The cutter head of a gear shaper swings on two trunnions. The front one gets its oil from a metering valve on the opposite side of the column, through a line that you are to design.

- Datum: cutter axis at floor level; x forward, z up; mm.
- Valve socket: mouth (-558, 332, 2040), facing +x.
- Elbow socket on the column's top: mouth (-78, -190, 2127), facing +x.
- Both hold tube of 6 outside, 8 deep, by nut and olive.
- Column: side face y = 320, top z = 2115, front x = 10.
- One clamp on the side face, at x = -190, has a groove for this line at z = 2050, 12 off the face.
- The next line lies at z = 2060, turns up at x = -50, and crosses the top to y = 190.
- Oil pressure: up to 20 bar. The column shakes at up to 60 Hz.
- Quantity: 30 a year.

Valve and elbow sit on one casting, so a rigid copper tube of 6 x 1 will do. It is bent cold to a radius of 12.

The valve lies 10 mm below the clamp's groove. After 240 mm the tube therefore steps up by 10 over a length of 40, a bend of only 14 degrees each way. It then runs forward to x = -40, beyond the neighbouring line, rises 77 mm, and crosses the top 12 mm above the iron. The two lines stay 10 mm apart between axes, which leaves 4 mm between the tubes.

The elbow faces forward, so the tube comes back to it in a 46 mm leg, with 26 mm straight outside the socket for the nut. The cut length is about 1,157 mm.

Without a clamp, the 522 mm span over the top would swing, full of oil, at 37 Hz on hinged ends and at 83 Hz on fixed ones. Its bent ends lie between the two, so the column's shaking at up to 60 Hz could bring it into resonance and crack the copper. The column's designer is therefore asked for a clamp on the top like the one on the side face, at y = 160, with a groove at x = -40, 12 off the top, and an M5 hole 24 deep at x = -16 for its screw. The line must not be fitted without it. The longest straight run is then 350 mm, which swings at 82 Hz even on hinged ends. The stepped run from the valve to the side clamp is 368 mm long, and swings at 74 Hz on such ends. The line must still be watched for vibration on the first machine.

The tube enters both sockets along x, across the new clamp's groove. The clamp's lower half is therefore put under the tube afterwards, with the tube sprung up by 3 mm.

CAD program (build123d, mm):

```python
"""Front pivot pipe."""

import math
from build123d import *

ADD = Mode.ADD
TURNS = {"+x": (0, 90, 0), "-x": (0, -90, 0), "+y": (-90, 0, 0), "-y": (90, 0, 0), "+z": (0, 0, 0), "-z": (180, 0, 0)}
BOTH = (-1, 1)


def at(x, y, z, way="+z", spin=0):
    """A place whose z axis points the given way."""
    return Pos(x, y, z) * Rot(*TURNS[way]) * Rot(0, 0, spin)


def around(d, count, z=0, start=0):
    """Points on a bolt circle."""
    return [(d / 2 * math.cos(a), d / 2 * math.sin(a), z) for a in (math.radians(start + 360 * k / count) for k in range(count))]


def middle(span):
    return (span[0] + span[1]) / 2


AXIS_Y = 650  # the plane of the cutter and table axes
CUTTER_X = -730
SCREW_Z = 600
SCREW_AT = at(-1360, AXIS_Y, SCREW_Z, "+x", 90)  # its shoulder
NUT_AT = SCREW_AT * Pos(0, 0, 65)
COLUMN = Pos(CUTTER_X, AXIS_Y, 0)
FOOT_X = (-860, -260)
FOOT_W = 780
COLUMN_W = 640
COLUMN_TOP = 2115
BAY_W = 340
DECKS_Z = ((1330, 1370), (1780, 1820))
CHEEK_T = 60
THROW, ROD_L = 35, 240  # the longest stroke, at top centre. The control allows 150 m/min: 680 of these a minute, or 1800 of 26
PIVOT_X, PIVOT_Z, BALL_UP = -100, 1640, 40
CRANK_Z = PIVOT_Z + BALL_UP + ROD_L - THROW
CRANK = COLUMN * at(0, 0, CRANK_Z, "+x", 90)  # z along the shaft, y up
PIN_BEARING = (40, 80, 23)
FRONT_BEARING_Z = (-163, -130)
REAR_BEARING_Z = (-848, -826)
CAM_Z = (-345, -315)
BALANCER_GEAR, BALANCER_ANGLE = (2, 60), 142.5  # module and teeth
BALANCER = CRANK * Pos(around(2 * math.prod(BALANCER_GEAR), 1, start=BALANCER_ANGLE)[0])
BALANCER_Z = (-825, -180)
RELIEF_X = -520
DISTRIBUTOR_AT, DISTRIBUTOR_PITCH = COLUMN * at(-800, COLUMN_W / 2, 1000, "+y", 180), 20
WAY_PORTS_AT = [COLUMN * at(middle(FOOT_X), s * FOOT_W / 2, 735, way, 180) for s, way in ((-1, "-y"), (1, "+y"))]
CRANK_PORTS_AT = [COLUMN * at(x, 0, COLUMN_TOP, spin=180) for x in (middle(REAR_BEARING_Z), middle(FRONT_BEARING_Z))]
NUT_PORT_AT = NUT_AT * at(46, 0, -7, "+x", 90)
DRIP_AT = COLUMN * at(middle(CAM_Z), 0, COLUMN_TOP, spin=180)
RELIEF_PORTS_AT = [COLUMN * at(RELIEF_X, COLUMN_W / 2, middle(zs), "+y") for zs in DECKS_Z]
PIVOT_OIL_Z = -40
PIVOT_PORTS_AT = [COLUMN * at(PIVOT_X, s * (BAY_W / 2 + CHEEK_T + PIVOT_OIL_Z), COLUMN_TOP) for s in BOTH]
BALANCER_WELL = (BALANCER_Z[1] + PIN_BEARING[2], -147)  # behind the balancer's front bearing: its oil runs out through the rollers
BALANCER_PORT_AT = Pos(CUTTER_X + middle(BALANCER_WELL), BALANCER.position.Y, COLUMN_TOP)
PIPE_D, PIPE_WALL, PIPE_R, PIPE_OFF = 6, 1, 12, 12  # copper tube: its bends, and its axis off the column
PIPE_SOCKET, ELBOW_REACH, METER_REACH = 8, 22, 42
PIPE_LANES = (250, 260, 270)
CROSSING_Z = 790
METERING_AT = [DISTRIBUTOR_AT * at(METER_REACH, (k - 2.5) * DISTRIBUTOR_PITCH, 10, "+x") for k in range(6)]
RELIEF_DISTRIBUTOR_AT = COLUMN * at(-600, COLUMN_W / 2, 2040, "+y")
RELIEF_METERING_AT = [RELIEF_DISTRIBUTOR_AT * at(METER_REACH, (k - 2) * DISTRIBUTOR_PITCH, PIPE_OFF, "+x") for k in range(5)]
RISER_ENDS_AT, RISER_X, RISER_Z = [DISTRIBUTOR_AT * at(0, 92, PIPE_OFF, "+y"), RELIEF_DISTRIBUTOR_AT * at(0, 82, PIPE_OFF, "+y")], -775, (1160, 1915)


def bent_rod(d, line, r, mode=ADD, bore=0):
    """Round bar or tube, bent to a centre-line radius r."""
    with BuildLine(mode=Mode.PRIVATE) as path:
        FilletPolyline(*line, radius=r)
    end = Plane(line[0], z_dir=Vector(line[1]) - Vector(line[0]))
    add(Solid.sweep(Face(Wire.make_circle(d / 2, end), [Wire.make_circle(bore / 2, end)] if bore else []), path.wire()), mode=mode)


def pipe_end(place, x=0, z=-PIPE_SOCKET):
    return (COLUMN.inverse() * place * Pos(x, 0, z)).position


def relief_line(valve, x, elbow, jog=0, slant=0):
    """Corners of a pipe from the upper distributor forward to x, up or down, and back to an elbow.
    jog: its step up into a clamp's lane. slant: how far it goes on forward while it crosses the column's top."""
    start, end = pipe_end(RELIEF_METERING_AT[valve]), pipe_end(elbow, ELBOW_REACH - PIPE_SOCKET, PIPE_OFF)
    into_lane = [(start.X + 240, start.Y, start.Z), (start.X + 280, start.Y, start.Z + jog)] if jog else []
    over_top = [(x + slant, end.Y, end.Z)] if end.Z > COLUMN_TOP else []
    return [tuple(start), *into_lane, (x, start.Y, start.Z + jog), (x, start.Y, end.Z), *over_top, tuple(end)]


def riser_line():
    (start, end), (low, high) = map(pipe_end, RISER_ENDS_AT), RISER_Z
    return [tuple(start), *[(x, start.Y, z) for x, z in ((start.X, low + start.X - RISER_X), (RISER_X, low), (RISER_X, high), (end.X, high))], tuple(end)]


def oil_line(valve, lane, elbow, crossing=None, approach=None):
    """Corners of a pipe from a metering valve to an elbow. It follows its lane up or down the column's back,
    and crosses over there at a height, or else on the column's top. approach: the length of the leg that ends in the elbow."""
    start = pipe_end(METERING_AT[valve])
    end, last = [pipe_end(elbow, ELBOW_REACH - PIPE_SOCKET + off, PIPE_OFF) for off in (0, approach or 0)]
    back, y = FOOT_X[0] - PIPE_OFF, PIPE_LANES[lane]
    if crossing:
        way = [(back, y, crossing), (back, last.Y, crossing), (back, last.Y, last.Z)]
    else:
        way = [(back, y, last.Z), (last.X, y, last.Z) if approach else (back, last.Y, last.Z)]
    return [tuple(start), (back, start.Y, start.Z), (back, y, start.Z), *way, *([tuple(last)] if approach else []), tuple(end)]


OIL_LINES = {"Ball nut pipe": oil_line(1, 1, NUT_PORT_AT, CROSSING_Z - 32, approach=78),
             "Rear way pipe": oil_line(0, 2, WAY_PORTS_AT[1], CROSSING_Z),
             "Front way pipe": oil_line(2, 0, WAY_PORTS_AT[0], CROSSING_Z),
             "Rear bearing pipe": oil_line(3, 0, CRANK_PORTS_AT[0]),
             "Cam pipe": oil_line(4, 1, DRIP_AT, approach=48),
             "Front bearing pipe": oil_line(5, 2, CRANK_PORTS_AT[1], approach=48),
             "Lube riser": riser_line(),
             "Lower bush pipe": relief_line(3, -345, RELIEF_PORTS_AT[0]),
             "Upper bush pipe": relief_line(4, -360, RELIEF_PORTS_AT[1]),
             "Front pivot pipe": relief_line(2, -40, PIVOT_PORTS_AT[0], jog=10),
             "Rear pivot pipe": relief_line(1, -50, PIVOT_PORTS_AT[1]),
             "Balancer pipe": relief_line(0, -135, BALANCER_PORT_AT, jog=-10, slant=33)}
name = "Front pivot pipe"

with BuildPart() as pipe:
    bent_rod(PIPE_D, OIL_LINES[name], PIPE_R, bore=PIPE_D - 2 * PIPE_WALL)

result = pipe.part
```
